Each side of a slit valve needs a track for one sliding shoe and one roller. Distances run back from the bonnet's rear face.

The bronze shoe is 24 long and 32 wide. Its centre moves from 17 to 73.5, and at 17 it must come to a firm stop. The 32 mm roller, 14 wide, moves from 90 to 157.5. Worst loads are 5.5 kN from the shoe and 3.8 kN the other way from the roller, both across the track.

The side plate has a pocket 54 wide and 9 deep with 7 mm corner radii, open at the bonnet and ending at 179.2, with M4 threads at 78 and 160, 21.5 to each side of the middle. The track's inner face is 14 from the pocket floor. A flange on the shoe, 40 wide, slides along this face with 0.05 play and passes over the screws at 78, so no head may stand proud. The bonnet offers a mortise 40 wide and 4 deep to locate the part across the track. 600 a year, greased, in air.

The roller sets the material. A 32 mm roller pressing 3.8 kN on a flat edge 13.5 mm wide gives about 800 MPa of contact stress, so the track is hardened 440C. I mill the rail, harden it and grind both broad faces, track and tenon.

One slot serves both runners: 32.06 wide, from 5 to 174 back. Its front end is the shoe's stop, with 3 mm corners. The rear corners can be 10 mm, since only the round roller comes near, and it stops 0.5 mm short.

The rail is 14 thick and 53.9 wide, which leaves about 11 mm of steel on each side of the slot. A tenon 39.92 wide and 3.8 long enters the bonnet, so the position across the track comes from there and not from the looser pocket. Four M4 heads sink 4.4 mm into the side strips, with rounded counterbore floors because sharp corners invite cracks in hardening.

The part in FreeCAD (millimetres):

```python
"""Guide rail."""

import FreeCAD as App
import Part
from FreeCAD import Vector

TENON_PLAY = 0.08
EDGE = 0.5
SIDES = (-1, 1)
CLEAR = {3: 3.4, 4: 4.5, 5: 5.5, 6: 6.6, 8: 9}
CBORE = {4: 8, 5: 10, 6: 11, 8: 14}
RAIL_L = 179
RAIL_W = 54
RAIL_T = 14
RAIL_R = 7
RAIL_END = 5
RAIL_PLAY = 0.1
RAIL_HOLES, RAIL_SINK = [(x, s * 21.5) for x in (-78, -160) for s in SIDES], 4.4
TENON_W = 40
TENON_L = 3.8
ROLLER_D = 32
TRACK_L, TRACK_W, TRACK_R = RAIL_L - 2 * RAIL_END, ROLLER_D + 0.06, 3
NOSE_R = 10


def upright_edges(shape, x):
    """The vertical edges at x of a block as thick as the rail."""
    return [e for e in shape.Edges
            if abs(e.CenterOfMass.z - RAIL_T / 2) < 1e-4 and abs(e.CenterOfMass.x - x) < 1e-4]


def counterbored(m, sink):
    hole = Part.makeCylinder(CLEAR[m] / 2, RAIL_T, Vector(0, 0, -RAIL_T))
    return hole.fuse(Part.makeCylinder(CBORE[m] / 2, sink, Vector(0, 0, -sink)))


def track():
    slot = Part.makeBox(TRACK_L, TRACK_W, RAIL_T, Vector(RAIL_END - RAIL_L, -TRACK_W / 2, 0))
    slot = slot.makeFillet(TRACK_R, upright_edges(slot, -RAIL_END))
    return slot.makeFillet(NOSE_R, upright_edges(slot, RAIL_END - RAIL_L))


def rail_shoulders():
    """What is cut away on each side of the tenon."""
    waste = []
    for s in SIDES:
        y = s * ((TENON_W - TENON_PLAY) / 2 + RAIL_R)
        block = Part.makeBox(2 * RAIL_R, 2 * RAIL_R, RAIL_T, Vector(0, y - RAIL_R, 0))
        corners = upright_edges(block, 0) + upright_edges(block, 2 * RAIL_R)
        waste.append(block.makeFillet(EDGE, corners))
    return waste


def rail_outline():
    width = RAIL_W - RAIL_PLAY
    outline = Part.makeBox(RAIL_L + TENON_L, width, RAIL_T, Vector(-RAIL_L, -width / 2, 0))
    return outline.makeFillet(RAIL_R, upright_edges(outline, -RAIL_L))


rail = rail_outline().cut([track()] + rail_shoulders())
rail = rail.cut([counterbored(4, RAIL_SINK).translated(Vector(x, y, RAIL_T)) for x, y in RAIL_HOLES])
floors = [e for e in rail.Edges
          if isinstance(e.Curve, Part.Circle)
          and abs(e.Curve.Radius - CBORE[4] / 2) < 1e-4
          and abs(e.CenterOfMass.z - (RAIL_T - RAIL_SINK)) < 1e-4]
rail = rail.makeFillet(EDGE, floors)

result = rail
Part.show(result)
```
